Three screws hold the plastic end cap of a robot joint. Their wells open in the cap's top and would let in dust and splashes.

- Job: close and hide all three wells. It must come off by hand for service, without tools that scratch the cap.
- Wells: 6.4 mm across, centred 26 mm from the cap's axis.
- Place: a round recess in the cap, 1.5 mm deep, 71 mm across at its floor and 74 mm at its top. Nothing may stand above the cap.
- The cap is ABS.
- It sees wiping with mild cleaners and the odd knock, and carries no load.
- Needed: 800 a year, plus spares, as service may spoil one.

The part is a flat seal that may be thrown away after service, so it is die-cut from adhesive-backed polycarbonate sheet. That needs only a simple cutter, and the adhesive both holds and seals. Polycarbonate stands knocks and peels off in one piece.

The wells reach 26 + 3.2 = 29.2 mm from the axis. A disc 68 mm across covers them with 4.8 mm of adhesive beyond their edges. It leaves 1.5 mm all round at the recess floor, enough to start lifting the edge.

At 1 mm thick it lies 0.5 mm below the cap's surface, so a passing sleeve doesn't catch it. A plain round disc has no wrong way to go on.

The part in FreeCAD (millimetres):

```python
"""Large cap disc."""

import FreeCAD as App
import Part
from FreeCAD import Vector

d = 120
disc_r = round(0.28 * d)
DISC_T = 1

disc = Part.makeCylinder(disc_r, DISC_T, Vector(0, 0, 0))

result = disc
Part.show(result)
```
